Inside a 1U fibre frame, this part stores spare fibre and 24 splice sleeves, 2.4 to 3 mm thick and 40 to 60 long. 3,000 a year.

Datum: the frame's floor, at the tray's centre; y rearward, in mm.
- Steel standoffs, 4.2 across and 4 high, at x ±73; M3 x 5 screws, washers 7 across.
- Cable ties pass beneath.
- Twelve sleeves lie in a swinging holder: hinge bar 3 across and 42 long at y 35.5, height 10; neck 32 wide; plate underside at height 8.5 when shut. It opens 141 degrees and must stay up.
- Lid: springy film 216 by 80, corners R30, 0.5 thick, with an 18 mm hole over each screw, tucked in by hand.
- A second identical tray can be hinged on top. The cover slides past 38.6 above the floor.
- Fibre radius at least 30; entries at all four corners.
- -10 to +60 °C.

So many small features call for injection moulding, here in ABS with a 1.5 mm floor.

An oval wall, 220 by 84 mm, gives its ends an inner radius of 30.3 mm. Four curved guides have 30 mm outsides, which draft brings to 29.9 at the top. Six tabs keep the loops down and carry the lid, under six nibs.

The comb has twelve slots of 3.1 mm at a pitch of 4.5. Spring fingers narrow each to 1.9 mm. A 3 mm sleeve pushes a finger back 1.1 mm, a strain of about 1.5 × 1.05 × 1.1 / 12.1² = 1.2%, which ABS bears; lasting grip is to be tested.

Hooks hold the hinge bar, and the open holder leans on the rear rail. Holes of 4.7 mm let the standoffs through, so the washers tighten on steel. Six feet leave 2.5 mm for ties.

Lugs, pins and a catch join a second tray, whose top reaches 37.6 mm. They need three slides; every other overhang has a window below it.

The part in CadQuery (millimetres):

```python
"""Splice tray, about the middle of its floor's underside, which lies 2.5 above the frame's floor."""

import cadquery as cq
from math import asin, degrees, radians, tan

T = 1
STANDOFF_H = 5
TRAY_L = 220
TRAY_W = 84
TRAY_R = 32
TRAY_H = 15
FLOOR, WALL, RIB, DRAFT, ROOT_R, PLAY = 1.5, 1.7, 1.4, 0.8, 0.4, 0.2
WALL_R, WALL_DRAFT = FLOOR / 2, 1  # the round at the foot of the tall walls, and their draft
DECK_L, DECK_W, RAIL_L, OPENING = 173, 104, 163, 114
RISE, FOOT_D, FOOT_AT = STANDOFF_H - T - FLOOR, 3.5, (58, 48)  # six feet leave room under it for the ties
TRAY_TIES = [(43, 48.8, 5.5, 2), (43, 44.5, 5.5, 3), (83.3, 51.3, 3.4, 2), (83.3, 46.5, 3.4, 3), (83.3, 42.8, 3.4, 1.4)]  # x, y, length, width
DIVIDER, DIVIDER_AT, DIVIDER_H = 24, (69, 46.5), 9.5
TAB_X, TAB_L, TAB_ROOT, TAB_TIP, TAB_Z, TAB_T = 63, 15.5, 10, 8, 10.8, 1.5
LID_NIB, CHANNEL_NIB, BARB = (1.2, 4), (1.5, 5.5), (1, 3)  # reach, width
NIB_X, NIB_H, NIB_ROOT, NIB_LAND = 75, 2, 1.2, 0.4
SHUT_OFF, LAP, BITE = 3, 0.3, 0.4  # a floor window narrows by 3 degrees, passes its tab's edge, and cuts into the wall for draft
TRAY_SCREWS, BOSS_D, BOSS_H = 146, 10.5, 9.5
BOSS_BORE, BOSS_HOLE = 7.4, 4.7  # the standoff reaches through the floor, and the washer is tightened on its steel
GUIDE_X, GUIDE_R, GUIDE_ARC, GUIDE_STEP = 81, 30, 13, 30
LUG_X, LUG_T, LUG_R, CRADLE, CRADLE_H, CATCH_W, CATCH_T = 78, 3, 3.3, (9, 6), 4.5, 18, 1.2  # hinge and catch for a second tray
PIN_Y, PIN_Z, PIN_D, PIN_FLAT = DECK_W / 2 + PLAY + LUG_R, 2, 3.5, 2.3
CATCH_Z, CATCH_BAR, NUB_W, NUB_REACH, NUB_H = 10, 2, 9, 0.9, 2.5
LUG_FACE, LUG_Z = LUG_X - LUG_T / 2, PIN_Z + LUG_R + PLAY
SLEEVES, SLEEVE_PITCH, COMB_Y, COMB_L, COMB_H = 12, 4.5, -2, 44, 4.5
BAY, BAY_X = (15.5, 57.5), 10.25  # two windows, in which the fingers spring
FINGER_X, FINGER_L, FINGER_T, FINGER_H, FINGER_BACK = 2, 14.5, 1.05, 4.2, 0.1
JAW_L, JAW_T, JAW_TOP, JAW_Z, THROAT = 3, 1.5, 0.6, 2.6, 1.9  # the lip on a finger's tip, and the gap that it leaves
HINGE_Y, HINGE_Z, HINGE_D, HINGE_L = 35.5, 2 * FLOOR + COMB_H, 3, 42
HOOK_X, HOOK_W, BARB_X, BARB_Z, CHEEK_L, END_STOP = 16, 11, 18.6, HINGE_Z + HINGE_D / 2 + PLAY, 15.5, 3
HOOK_HOLE, HOOK_HOLE_Y = (10, 3), 41.5
HOLDER_NECK = 32
UP = (True, True, False)


def tray_tabs():
    """Where the six tabs leave the oval wall, each pointing along its own x."""
    end, side = TRAY_L / 2 - WALL, TRAY_W / 2 - WALL
    return ([cq.Location((s * end, 0, 0), (0, 0, 1), 90 + 90 * s) for s in (-1, 1)]
            + [cq.Location((x, s * side, 0), (0, 0, 1), -90 * s) for x in (-TAB_X, TAB_X) for s in (-1, 1)])


def tray_nibs():
    """Place, reach, width and height of each nib: over the lid, over the entry channels, over the hinge bar."""
    walls = (DECK_W / 2 - WALL, DIVIDER_AT[1] - RIB / 2)
    return ([(place, *LID_NIB, TRAY_H - NIB_H) for place in tray_tabs()]
            + [(cq.Location((x, s * y, 0), (0, 0, 1), -90 * s), *CHANNEL_NIB, DIVIDER_H - NIB_H)
               for x in (-NIB_X, NIB_X) for y in walls for s in (-1, 1)]
            + [(cq.Location((x, HINGE_Y + HINGE_D / 2 + PLAY, 0), (0, 0, 1), -90), *BARB, BARB_Z) for x in (-BARB_X, BARB_X)])


def nib(reach, width, z):
    return (
        cq.Workplane("XZ", origin=(0, width / 2, 0))
        .polyline([(-NIB_ROOT, z), (reach, z), (reach, z + NIB_LAND), (0, z + NIB_H), (-NIB_ROOT, z + NIB_H)])
        .close()
        .extrude(width)
    )


def tab_outline():
    tip, half, centre = TAB_TIP / 2, TAB_ROOT / 2, TAB_L - TAB_TIP / 2
    return (
        cq.Workplane()
        .moveTo(centre, tip)
        .lineTo(-WALL / 2, half)
        .lineTo(-WALL / 2, -half)
        .lineTo(centre, -tip)
        .tangentArcPoint((centre, tip), relative=False)
        .close()
    )


def drafted(x, z, height):
    """The space beyond a plane across x that passes here, and leans toward +x by the draft."""
    return (
        cq.Workplane("XZ", origin=(x, TRAY_W, z))
        .polyline([(0, 0), (TRAY_L, 0), (TRAY_L, height), (height * tan(radians(DRAFT)), height)])
        .close()
        .extrude(2 * TRAY_W)
    )


def room_under(outline, height):
    """The room under a tab or nib that points along x from its wall."""
    return (
        outline.offset2D(LAP + height * tan(radians(SHUT_OFF)), "intersection")
        .extrude(height, taper=SHUT_OFF)
        .intersect(drafted(-BITE, 0, height))
    )


def tray_windows():
    """The room under each tab, nib and finger, open through the floor so that the tray draws straight from its mould."""
    rooms = [room_under(tab_outline(), TAB_Z).val().moved(place) for place in tray_tabs()]
    rooms += [room_under(cq.Workplane().rect(2 * reach, width), z).val().moved(place) for place, reach, width, z in tray_nibs()]
    return comb_windows().translate((0, COMB_Y, FLOOR)).union(cq.Workplane().newObject(rooms))


def comb_ribs():
    """Three rows of ribs part the splice sleeves and back them."""
    inner, outer = BAY_X - BAY[0] / 2 + BITE, BAY_X + BAY[0] / 2 - BITE
    return (
        cq.Workplane()
        .rarray(1, SLEEVE_PITCH, 1, SLEEVES + 1)
        .rect(2 * inner, RIB)
        .rarray(outer + COMB_L / 2, SLEEVE_PITCH, 2, SLEEVES + 1)
        .rect(COMB_L / 2 - outer, RIB)
        .extrude(COMB_H, taper=DRAFT)
    )


def comb_windows():
    return (
        cq.Workplane(origin=(0, 0, -FLOOR))
        .rarray(2 * BAY_X, 1, 2, 1)
        .rect(*BAY)
        .extrude(FLOOR + JAW_Z, taper=SHUT_OFF)
    )


def comb_fingers():
    """Two spring fingers slant into each slot from its middle rib. Their lips press the sleeve down, and against the next ribs."""
    lean = (FLOOR + JAW_Z) * tan(radians(DRAFT))
    slant = degrees(asin((SLEEVE_PITCH - THROAT - JAW_T - FINGER_BACK) / FINGER_L))
    jaw = (
        cq.Workplane("YZ", origin=(FINGER_L - JAW_L, 0, 0))
        .polyline([(FINGER_T - lean, 0), (JAW_T, JAW_Z), (JAW_TOP, FINGER_H), (lean, FINGER_H), (0, JAW_Z)])
        .close()
        .extrude(JAW_L)
    )
    finger = (
        cq.Workplane("YZ")
        .polyline([(lean, -FLOOR), (FINGER_T - lean, -FLOOR), (FINGER_T, JAW_Z), (0, JAW_Z)])
        .close()
        .extrude(FINGER_L)
        .union(jaw)
        .rotate((0, 0, 0), (0, 0, 1), slant)
        .translate((FINGER_X, FINGER_BACK - (SLEEVE_PITCH + RIB) / 2, 0))
    )
    fingers = [finger.translate((0, (i - (SLEEVES - 1) / 2) * SLEEVE_PITCH, 0)).val() for i in range(SLEEVES)]
    fingers += [one.mirror("YZ") for one in fingers]
    return cq.Workplane().newObject(fingers)


def tray_stacking():
    """A second tray's flatted pins drop into the lugs while it stands upright; folded down, its nub snaps into the catch."""
    rail, root, eye = DECK_W / 2, (DECK_W - WALL) / 2, TRAY_H + PIN_Z
    back, top = -rail - PLAY, TRAY_H + NUB_H + PLAY + CATCH_BAR

    side = cq.Workplane("YZ", origin=(LUG_FACE, 0, 0))
    lug = (
        side.polyline([(root, LUG_Z), (PIN_Y + LUG_R, LUG_Z), (PIN_Y + LUG_R, eye), (PIN_Y - LUG_R, eye), (PIN_Y - LUG_R, TRAY_H), (root, TRAY_H)])
        .close()
        .extrude(LUG_T)
        .union(side.center(PIN_Y, eye).circle(LUG_R).extrude(LUG_T))
        .cut(side.center(PIN_Y, eye).circle((PIN_D + PLAY) / 2).extrude(LUG_T))
        .cut(side.center(PIN_Y, eye + LUG_R).rect(PIN_FLAT + PLAY, 2 * LUG_R).extrude(LUG_T))
        .intersect(drafted(LUG_FACE, LUG_Z, TRAY_H))
    )

    axis = cq.Workplane("YZ", origin=(LUG_FACE - PLAY - RIB / 2, PIN_Y, PIN_Z))
    pin = (
        axis.circle(PIN_D / 2)
        .extrude(RIB / 2 + LUG_T)
        .intersect(axis.rect(2 * PIN_D, PIN_FLAT).extrude(RIB / 2 + LUG_T))
    )

    # the cradle that carries it
    middle, depth = LUG_FACE - PLAY - CRADLE[0] / 2, CRADLE[1] + WALL / 2
    pocket = (
        cq.Workplane(origin=(middle, root + (depth - RIB) / 2, FLOOR))
        .rect(CRADLE[0] - 2 * RIB, depth - RIB)
        .extrude(CRADLE_H)
    )
    cradle = (
        cq.Workplane(origin=(middle, root + depth / 2, 0))
        .rect(CRADLE[0], depth)
        .extrude(CRADLE_H, taper=DRAFT)
        .cut(pocket)
    )

    catch = (
        cq.Workplane("YZ", origin=(-CATCH_W / 2, 0, 0))
        .polyline([(back - CATCH_T, CATCH_Z), (-root, CATCH_Z), (-root, TRAY_H), (back, TRAY_H), (back, top), (back - CATCH_T, top)])
        .close()
        .extrude(CATCH_W)
        .cut(cq.Workplane(origin=(0, back, TRAY_H)).box(NUB_W + 4 * PLAY, 2 * CATCH_T, NUB_H + PLAY, centered=UP))
    )
    nub = (
        cq.Workplane("YZ", origin=(-NUB_W / 2, 0, 0))
        .polyline([(-rail, 0), (-root, 0), (-root, NUB_H), (-rail - NUB_REACH, NUB_H), (-rail - NUB_REACH, NUB_H - NIB_LAND)])
        .close()
        .extrude(NUB_W)
    )
    return cradle.union(pin).union(lug).mirror("YZ", union=True).union(catch).union(nub)


def roots(part, z):
    """The edges round the ribs and bosses that stand free on the floor at this height."""
    floors = part.faces("|Z").filter(lambda face: abs(face.Center().z - z) < 0.01)
    return [edge for floor in floors.vals() for island in floor.innerWires() for edge in island.Edges()]


deck, comb = cq.Workplane(origin=(0, 0, FLOOR)), (0, COMB_Y, FLOOR)
bar, gap = HINGE_D / 2 + PLAY, HOLDER_NECK + 4 * PLAY

# floor
tray = (
    cq.Workplane()
    .box(TRAY_L, TRAY_W, FLOOR, centered=UP)
    .edges("|Z")
    .fillet(TRAY_R)
    .union(cq.Workplane().box(DECK_L, DECK_W, FLOOR, centered=UP))
)
rim = cq.Compound.makeCompound(tray.faces("not |Z").vals())

# oval ends and long rails
end, side = TRAY_L / 2, TRAY_W / 2
oval = (
    deck.moveTo(OPENING / 2, -side)
    .lineTo(end - TRAY_R, -side)
    .tangentArcPoint((end, TRAY_R - side), relative=False)
    .lineTo(end, side - TRAY_R)
    .tangentArcPoint((end - TRAY_R, side), relative=False)
    .lineTo(OPENING / 2, side)
    .lineTo(OPENING / 2, side - WALL)
    .lineTo(end - TRAY_R, side - WALL)
    .tangentArcPoint((end - WALL, side - TRAY_R), relative=False)
    .lineTo(end - WALL, TRAY_R - side)
    .tangentArcPoint((end - TRAY_R, WALL - side), relative=False)
    .lineTo(OPENING / 2, WALL - side)
    .close()
    .extrude(TRAY_H - FLOOR, taper=WALL_DRAFT)
)
rails = deck.rarray(1, DECK_W - WALL, 1, 2).rect(RAIL_L, WALL).extrude(TRAY_H - FLOOR, taper=WALL_DRAFT)
tray = tray.union(oval).union(oval.mirror("YZ")).union(rails)


def at_wall_foot(edge):
    """Whether an edge lies on the deck, inside the rim of the floor."""
    middle = cq.Vertex.makeVertex(*edge.positionAt(0.5).toTuple())
    return abs(edge.Center().z - FLOOR) < 0.01 and middle.distance(rim) > 0.1


tray = tray.edges().filter(at_wall_foot).fillet(WALL_R)

# dividers of the entry channels, cheeks of the hinge
dividers = (
    deck.rarray(2 * DIVIDER_AT[0], 2 * DIVIDER_AT[1], 2, 2)
    .rect(DIVIDER, RIB)
    .pushPoints([(s * (gap + CHEEK_L) / 2, HINGE_Y - bar - RIB / 2) for s in (-1, 1)])
    .rect(CHEEK_L, RIB)
    .extrude(DIVIDER_H - FLOOR, taper=DRAFT)
)

# fibre guides: a drafted arc with a round end on either side
guide_h = DIVIDER_H - FLOOR
lean = guide_h * tan(radians(DRAFT))
arc = (
    cq.Workplane("XZ", origin=(0, 0, FLOOR))
    .polyline([(GUIDE_R - RIB, 0), (GUIDE_R, 0), (GUIDE_R - lean, guide_h), (GUIDE_R - RIB + lean, guide_h)])
    .close()
    .revolve(GUIDE_ARC, (0, 0), (0, 1))
    .rotate((0, 0, 0), (0, 0, 1), -GUIDE_ARC / 2)
)
round_end = (
    cq.Workplane("XZ", origin=(GUIDE_R - RIB / 2, 0, FLOOR))
    .polyline([(0, 0), (RIB / 2, 0), (RIB / 2 - lean, guide_h), (0, guide_h)])
    .close()
    .revolve(180, (0, 0), (0, 1))
    .rotate((0, 0, 0), (0, 0, 1), GUIDE_ARC / 2)
)
guide = (
    arc.union(round_end)
    .union(round_end.mirror("XZ"))
    .rotate((0, 0, 0), (0, 0, 1), 180 - GUIDE_STEP)
    .translate((GUIDE_X, 0, 0))
)
guides = guide.mirror("XZ", union=True).mirror("YZ", union=True)

# spring hooks behind the hinge bar, with room for the open holder's neck
hooks = (
    deck.pushPoints([(x, HINGE_Y + bar + RIB / 2) for x in (-HOOK_X, HOOK_X)])
    .rect(HOOK_W, RIB)
    .extrude(BARB_Z - FLOOR, taper=DRAFT)
    .cut(cq.Workplane(origin=(0, HINGE_Y + bar, HINGE_Z)).box(gap, 2 * RIB, HINGE_D, centered=UP))
)

# seat under the hinge bar
seat = deck.pushPoints([(0, HINGE_Y)]).rect(2 * HOOK_X - HOOK_W - 2 * WALL, RIB).extrude(COMB_H, taper=DRAFT)

# screw bosses
bosses = deck.rarray(TRAY_SCREWS, 1, 2, 1).circle(BOSS_D / 2).extrude(BOSS_H - FLOOR, taper=DRAFT)

tray = tray.union(dividers).union(guides).union(hooks).union(seat).union(comb_ribs().translate(comb)).union(bosses)
tray = tray.newObject(roots(tray, FLOOR)).fillet(ROOT_R)

# a stop at each end of the hinge bar
stops = (
    deck.pushPoints([(s * (HINGE_L + 2 * PLAY + RIB) / 2, HINGE_Y - bar - RIB / 2 + END_STOP / 2) for s in (-1, 1)])
    .rect(RIB, END_STOP)
    .extrude(DIVIDER_H - FLOOR - NIB_LAND, taper=DRAFT)
)

# feet, and a sleeve round each standoff
feet = (
    cq.Workplane()
    .rarray(FOOT_AT[0], 2 * FOOT_AT[1], 3, 2)
    .circle(FOOT_D / 2)
    .rarray(TRAY_SCREWS, 1, 2, 1)
    .circle(BOSS_HOLE / 2 + RIB)
    .extrude(-RISE, taper=DRAFT)
)

# wells for the screws and their washers
wells = deck.rarray(TRAY_SCREWS, 1, 2, 1).circle(BOSS_BORE / 2).extrude(BOSS_H - FLOOR, taper=-DRAFT)
screw_holes = cq.Workplane(origin=(0, 0, -RISE)).rarray(TRAY_SCREWS, 1, 2, 1).circle(BOSS_HOLE / 2).extrude(STANDOFF_H)

# holes for ties, and behind the hooks
holes = cq.Workplane()
for x, y, length, width in TRAY_TIES:
    holes = holes.rarray(2 * x, 2 * y, 2, 2).rect(length, width)
holes = holes.pushPoints([(x, HOOK_HOLE_Y) for x in (-HOOK_X, HOOK_X)]).rect(*HOOK_HOLE).extrude(FLOOR + WALL_R)

tray = tray.union(stops).union(feet).cut(wells).cut(screw_holes).cut(holes)

# tabs keep the loops down and carry the lid
tab = tab_outline().extrude(TAB_T).translate((0, 0, TAB_Z))
tabs = [tab.val().moved(place) for place in tray_tabs()]
nibs = [nib(reach, width, z).val().moved(place) for place, reach, width, z in tray_nibs()]

tray = (
    tray.union(cq.Workplane().newObject(tabs))
    .union(cq.Workplane().newObject(nibs))
    .cut(tray_windows())
    .union(comb_fingers().translate(comb))
    .union(tray_stacking())
)

result = tray
```
